The tail's control surface is a hollow extrusion, turned by a pushrod. I need the end piece that closes its lower end and takes the rod's force. Make 300 a year, two per aircraft.

Measure from the hinge axis, y aft.

- Surface section: round nose of 6.4 mm radius, tapering to a trailing edge 1.6 mm thick at y 63. Walls are 0.8 mm, with inner webs at y 0 and y 25.2.
- Hinge: a 3 mm rod through the axis.
- Pushrod: its 2 mm pin stands 15 mm below the axis. The clevis has a 2.5 mm slot, 8.5 mm deep from the pin.

The surface swings 25° each way. With the servo stalled at full throw the rod pulls 118 N; in normal flight it stays under 40 N. Play at the pins shows up directly as flutter risk, so keep it small. Rain gets into the hollow section and collects at this end. -20 to 55 °C.

One flat plate can close the section and serve as the lever. A 2 mm phenolic laminate sheet fits the 2.5 mm clevis slot, is stiff, and can be laser-cut with the surface's full outline, which gives the glue every wall of the extrusion.

The arm widens from 6 mm at the pin to about 8.6 mm where it leaves the nose. There 118 N acts on a lever of 8.6 mm: 1,015 N mm over 24.5 mm³ is 41 MPa, which the laminate carries. Its end is a 3 mm radius round the pin, small enough to turn inside the clevis.

Both pivot holes are reamed, to 3.03 and 2.03 mm, because play here goes straight into the surface.

The inner webs at y 0 and 25.2 split the hollow into three chambers, so one drain wouldn't empty it. Two 3 mm holes, at y 12 and 29, open the chambers on either side of the rear web. With those alone the small chamber in the nose would keep its water, so a third hole, 2 mm at y -4, opens that one too. It leaves 1.4 mm of laminate to the nose's edge and 1.5 mm to the hinge hole; at 3 mm it would leave only 0.9 and 1.0 mm.

CAD program (FreeCAD, mm):

```python
"""Ruddervator horn."""

import math
import FreeCAD as App
import Part
from FreeCAD import Vector

laminate = 2
flap_chord = 63
flap_nose = 6.4
horn = 15  # its pushrod stands 9 under the skin
skin = 0.9
hinge_fit = 3.03
link_fit = 2.03
horn_drains = ((-4, 2), (12, 3), (29, 3))  # station and size; rain runs out of each chamber of a ruddervator's hollow section through the horn at its foot


def flap_outline():
    """A round nose on the hinge, and a wedge to the trailing edge."""
    r, end = flap_nose, Vector(0, flap_chord, skin - 0.1)
    lean = math.asin(r / end.Length) - math.atan2(end.z, end.y)
    touch = Vector(0, r * math.sin(lean), r * math.cos(lean))
    low_touch = Vector(0, touch.y, -touch.z)
    low_end = Vector(0, end.y, -end.z)
    return Part.Face(Part.Wire([
        Part.Arc(touch, Vector(0, -r, 0), low_touch).toShape(),
        Part.LineSegment(low_touch, low_end).toShape(),
        Part.LineSegment(low_end, end).toShape(),
        Part.LineSegment(end, touch).toShape(),
    ]))


def horn_outline():
    """A tapered arm down from the hinge, round at the pushrod's hole."""
    a, b = Vector(0, -3, -horn), Vector(0, 3, -horn)
    c, d = Vector(0, 6, 0), Vector(0, -4.5, 0)
    return Part.Face(Part.Wire([
        Part.Arc(a, Vector(0, 0, -horn - 3), b).toShape(),
        Part.LineSegment(b, c).toShape(),
        Part.LineSegment(c, d).toShape(),
        Part.LineSegment(d, a).toShape(),
    ]))


def hole(y, z, d):
    return Part.makeCylinder(d / 2, laminate + 2, Vector(-1, y, z), Vector(1, 0, 0))


through = Vector(laminate, 0, 0)
plate = flap_outline().extrude(through).fuse(horn_outline().extrude(through)).removeSplitter()

holes = [hole(0, -horn, link_fit), hole(0, 0, hinge_fit)]
for y, d in horn_drains:
    holes.append(hole(y, 0, d))
plate = plate.cut(holes)

result = plate.translated(Vector(-laminate / 2, 0, 0))
Part.show(result)
```
